Inside a stepper motor, four winding ends of thin enamelled wire must be joined to four flexible leads that go to the drive. The part that joins them sits at the rear of the winding.

Position is from the motor axis, y toward the lead exit, height from the seat.
- Seat: a plastic rim with two 0.9 mm pegs, 1.1 mm high, at x = ±5.3, y = 18.25.
- Winding ends: 0.46 mm over enamel, coming up from the coils on the axis side.
- Leads: 0.25 mm², 1.15 mm over insulation, leaving rearward.
- Exit: a notch at least 14.4 mm wide, open outward from y = 14.5.
- An insulating film lies 1.2 mm above the seat, out to y = 18.1.
- 2 A per phase, 3 A at the peak; up to 130 °C.
- 20,000 a year.

Thin winding wire breaks if a lead pulls on it, so both are soldered to a small FR4 board that takes the pull.

The board is 13 x 5.5 mm, which leaves at least 0.7 mm on each side in the notch. At 1 mm thick, with 0.035 mm of copper on its rear face, it stays 0.165 mm under the film, so the joints on that side have to be trimmed short. Two 1 mm holes drop over the pegs. These only locate the board: the leads pull rearward, straight off them, so it is also glued to the rim, with an epoxy that stands 130 °C.

The four winding holes, 0.6 mm, are in a row at y = 16.5, on the coils' side. The four lead holes, 0.9 mm, are at y = 19.3, outside the film's edge, so the leads can rise straight to the rear. Both rows have a pitch of 2.2 mm. That leaves 1.05 mm between the leads' insulation, and each winding end lies directly opposite its lead.

Bare FR4 connects nothing, so the board has four straight copper tracks on its rear face, 1.4 mm wide and 35 µm thick, each from a winding hole to its lead hole. They stay 0.8 mm apart, and at 3 A and 130 °C each gives off only about 13 mW. These eight holes are plated, so that solder fills them and a joint still holds when it is trimmed short; the two for the pegs are left bare.

The model, in CadQuery:

```python
"""Junction board."""

import cadquery as cq

RIM_AT = 18.75
RIM_THICK = 1
PEG_X = 5.3
PEG_Y = RIM_AT - RIM_THICK / 2
JUNCTION_WIDTH, JUNCTION_FROM, JUNCTION_TO, JUNCTION_THICK = 13, 15.2, 20.7, 1
JUNCTION_PITCH, LEAD_PAD_Y, COIL_PAD_Y, LEAD_HOLE_D, COIL_HOLE_D, JUNCTION_HOLE_D = 2.2, 19.3, 16.5, 0.9, 0.6, 1
TRACK_WIDTH, TRACK_THICK = 1.4, 0.035  # copper; the wires' holes are plated too, and their sizes are after plating
JUNCTION_XS = [(k - 1.5) * JUNCTION_PITCH for k in range(4)]


def pair(x, *rest):
    """A place and its mirror image."""
    return [(-x, *rest), (x, *rest)]


board = cq.Workplane("XY", origin=(0, JUNCTION_FROM, 0)).box(
    JUNCTION_WIDTH, JUNCTION_TO - JUNCTION_FROM, JUNCTION_THICK, centered=(True, False, False)
)

tracks = (  # a track from each winding hole to its lead hole
    cq.Workplane("XY", origin=(0, 0, JUNCTION_THICK))
    .pushPoints([(x, (COIL_PAD_Y + LEAD_PAD_Y) / 2) for x in JUNCTION_XS])
    .slot2D(LEAD_PAD_Y - COIL_PAD_Y + TRACK_WIDTH, TRACK_WIDTH, 90)
    .extrude(TRACK_THICK)
)
board = board.union(tracks)

for places, d in ((pair(PEG_X, PEG_Y), JUNCTION_HOLE_D), ([(x, LEAD_PAD_Y) for x in JUNCTION_XS], LEAD_HOLE_D),
                  ([(x, COIL_PAD_Y) for x in JUNCTION_XS], COIL_HOLE_D)):
    holes = cq.Workplane("XY").pushPoints(places).circle(d / 2).extrude(JUNCTION_THICK + TRACK_THICK)
    board = board.cut(holes)

result = board
```
